A robot's elbow has a cable trunk, about 10 mm thick, that winds and unwinds flat like a clock spring over 220 degrees. This piece is the floor it slides on. It keeps the trunk off a chain drive right below.

- Datum: the reducer's end face, 133 mm across, and the elbow axis. Heights count outward.
- Chain: ISO 606 05B-1, round a sprocket on the axis and away down the arm; 58 mm across its plates, which reach 8.5 mm high. Its pins are up to 8.6 mm long, with their middle at 5.4 mm, so they reach 9.7 mm.
- As the chain wears, a tensioner pushes its rear strand outward, by up to 14 mm at 91 mm below the axis.
- A turning flange, 56 mm across, lies on the axis from 9.5 to 11.5 mm. The floor must be flush with it.
- A cap's inner face is at 25 mm.
- The trunk comes up the arm along the front side, at 9 mm height, and is tied down 53 mm in front of the axis.
- M5 threads for fixing: 16 on a 123 mm circle, 10 mm deep, starting 19 mm under the reducer's face. The holes to them are 9.5 mm wide in that face. They also hold the reducer; three are left free for this piece, and its screws clamp the reducer too.
- Greasy, closed in. 10 a year.

The floor has to lie 11.5 mm up, over a chain whose plates reach 8.5 and whose pins reach 9.7. That leaves 1.8 mm, and in a 2 mm roof the pins would rub by 0.2 mm. So the pocket under it goes up to 10.5 mm: that gives a 1 mm roof and 0.8 mm of air. The flange lies over the pins as well, and they rub on it by 0.2 mm until it is thinned from 2 to 1 mm from below, which gives the same air; its designer is asked for that. The chain's designer is asked for a riveted closing link, as a spring clip can stand out 3.1 mm more. Such a roof with solid feet round it comes from milling a 132 mm disc of 6061-T6 from both sides.

From below, a pocket 61 mm across opens down the arm and clears the chain by 1.5 mm at its sides. Its rear side slants outward for the strand that the tensioner pushes. At full throw that strand reaches 37.8 mm from the middle at the rim. With a slant of 11 mm the pocket reaches 38.9 mm there, and clears it by 1.1 mm; with 9 mm it would reach only 37.6 mm, and the chain would rub by 0.2 mm. The rest stands on the reducer's face. A 57 mm hole lets the flange turn with 0.5 mm all round, too narrow for the trunk to catch.

At the front and below, the floor steps down to 7 mm. The trunk arrives low there, and the step gives its tie a flat seat. A 2.5 mm wall remains between step and chain.

Three M5 screws hold it. Their heads sit in slots at 6.3 mm, so they end 0.2 mm under the floor and the trunk slides over them.

Sharp upper edges on slots, step, hole and rim would cut into the trunk's insulation as it slides. They are rounded by 0.5 mm, also at the rim of the step, where the trunk comes in, and at the hole by 0.3 mm to keep the gap narrow.

CAD program (FreeCAD, mm):

```python
"""Loop tray. The floor of the elbow's cable loop, over the chain and sprocket.

Its z runs outward along the elbow axis from the middle of the arm, so the reducer's end face is at z = 83.
Its y points down the arm and its x to the rear, and the trunk enters by the step.
"""

import math
import FreeCAD as App
import Part
from FreeCAD import Vector

CLEARANCE = {3: 3.4, 4: 4.5, 5: 5.5, 6: 6.6, 8: 9, 10: 11}  # ISO 273, medium
MEMBER_FLOOR = 64
ELBOW_D = 140
CHAIN_PITCH = 8
SPROCKET_TEETH = 20
SPROCKET_PCD = CHAIN_PITCH / math.sin(math.pi / SPROCKET_TEETH)
LOOP_FLOOR = 94.5
LOOP_STEP = 90
LOOP_FLANGE = (56, 1)  # the thickness asked of its designer, and that of the roof over the chain
ELBOW_FLANGE = 133
ELBOW_END = 83


def polar(radius, angle):
    return Vector(radius * math.cos(math.radians(angle)), radius * math.sin(math.radians(angle)), 0)


def ring(pcd, count, start=0):
    return [polar(pcd / 2, start + 360 * k / count) for k in range(count)]


def disc(diameter, start, end):
    return Part.makeCylinder(diameter / 2, end - start, Vector(0, 0, start))


def slot(a, b, width):
    along = (b - a).normalize() * (width / 2)
    side = Vector(-along.y, along.x, 0)
    return Part.Wire([
        Part.Arc(a + side, a - along, a - side).toShape(),
        Part.LineSegment(a - side, b - side).toShape(),
        Part.Arc(b - side, b + along, b + side).toShape(),
        Part.LineSegment(b + side, a + side).toShape(),
    ])


def pad(start, end, wire):
    """Extrudes a profile along z between two levels."""
    return Part.Face(wire).translated(Vector(0, 0, start)).extrude(Vector(0, 0, end - start))


def top_edges(shape):
    """The edges of the floor, the longest last."""
    edges = [e for e in shape.Edges if abs(e.CenterOfMass.z - LOOP_FLOOR) < 0.001]
    return sorted(edges, key=lambda e: e.Length)


ELBOW_CASE_SCREWS = ring(123, 16, 180 / 16)
LOOP_TRAY_SCREWS = [ELBOW_CASE_SCREWS[k] for k in (1, 10, 14)]  # in three of the reducer's 16 screw places
LOOP_TRAY_GRIP = 25.3  # of cap screws M5x35

chain, rim = SPROCKET_PCD / 2 + 5, ELBOW_D / 2
part = disc(ELBOW_FLANGE - 1, ELBOW_END, LOOP_FLOOR).cut(disc(LOOP_FLANGE[0] + 1, ELBOW_END, LOOP_FLOOR))

chain_arc = Part.Arc(Vector(-chain, 0, 0), Vector(0, -chain, 0), Vector(chain, 0, 0)).toShape()
chain_sides = Part.makePolygon([
    Vector(chain, 0, 0), Vector(chain + 11, rim, 0), Vector(-chain, rim, 0), Vector(-chain, 0, 0),
])
part = part.cut(pad(ELBOW_END, LOOP_FLOOR - LOOP_FLANGE[1], Part.Wire([chain_arc] + chain_sides.Edges)))

step = Part.makeBox(ELBOW_D - chain - 2.5, ELBOW_D + 12, LOOP_FLOOR - LOOP_STEP, Vector(-ELBOW_D, -12, LOOP_STEP))
step = step.makeFillet(9, [e for e in step.Edges if e.BoundBox.ZLength > 1])
part = part.cut(step)

head = MEMBER_FLOOR + LOOP_TRAY_GRIP
for place in LOOP_TRAY_SCREWS:  # the heads lie below the floor
    part = part.cut(pad(head, LOOP_FLOOR, slot(place, place * 2, 11)))
    depth = LOOP_TRAY_GRIP + 0.5
    part = part.cut(Part.makeCylinder(CLEARANCE[5] / 2, depth, place + Vector(0, 0, head - depth)))
part = part.removeSplitter()

# Rounded for the trunk: the step's edge at the rim, then the floor's edges, of which the hole's is the longest
step_edges = [e for e in part.Edges if abs(e.CenterOfMass.z - LOOP_STEP) < 0.1]
part = part.makeFillet(0.5, [max(step_edges, key=lambda e: e.Length)])
part = part.makeFillet(0.5, top_edges(part)[:-1])
part = part.makeFillet(0.3, top_edges(part)[-1:])

result = part.removeSplitter()
Part.show(result)
```
